A satellite antenna with a built-in compass sits on a thin mast above a drone's body; this part joins the two.

- Mast: a 5 mm round aluminium rod, upright, plain at its end.
- Antenna: 50 mm across, 35 g, with a flat plastic underside and no screw holes.
- The antenna's 3 mm lead leaves its underside 16.5 mm from the centre and runs down beside the mast.
- Nothing magnetic may come near the compass.
- Loads are small: 2 N in any direction.
- Rain, sun and spray mist.
- 150 a year.

Neither neighbour offers a thread, so both joints are bonded: the mast is glued into a socket, and the antenna sticks to a flat disc with double-sided tape. 6061 is not magnetic, and the round shape comes off the lathe in one go.

The disc is 26 mm across. That gives the tape 530 mm², and its edge stays clear of the lead, whose near side is 15 mm from the centre. It is 2 mm thick and runs into a 10 mm neck through a small cone.

The socket is 5.1 mm wide and 8 mm deep, which leaves 0.05 mm of glue all round and some 125 mm² of bond. With a total height of 12 mm, about 3 mm of metal remains above the drill's point, so water cannot get in from the top.

The model, in CadQuery:

```python
"""Antenna seat."""

import math
import cadquery as cq

DRILL_POINT = 140
GLUE_GAP = 0.05
MAST_D = 5
ANTENNA_SEAT_D, ANTENNA_SEAT_T, ANTENNA_NECK_D, ANTENNA_SEAT_H, ANTENNA_GRIP = 26, 2, 10, 12, 8


def drilled(d, depth):
    """A blind hole that ends in the drill's point."""
    point = d / 2 / math.tan(math.radians(DRILL_POINT / 2))
    return half_section((0, 0), (d / 2, 0), (d / 2, depth), (0, depth + point)).revolve(360, (0, 0, 0), (0, 1, 0))


def half_section(*points):
    """The outline of a round piece as (radius, height) points."""
    return cq.Workplane("XZ").polyline(points).close()


under = ANTENNA_SEAT_H - ANTENNA_SEAT_T
seat = (
    half_section((0, 0), (ANTENNA_NECK_D / 2 - 0.5, 0), (ANTENNA_NECK_D / 2, 0.5), (ANTENNA_NECK_D / 2, under - 2), (ANTENNA_NECK_D / 2 + 2, under),
                 (ANTENNA_SEAT_D / 2, under), (ANTENNA_SEAT_D / 2, ANTENNA_SEAT_H), (0, ANTENNA_SEAT_H))
    .revolve(360, (0, 0, 0), (0, 1, 0))
    .cut(drilled(MAST_D + 2 * GLUE_GAP, ANTENNA_GRIP))
)

result = seat
```
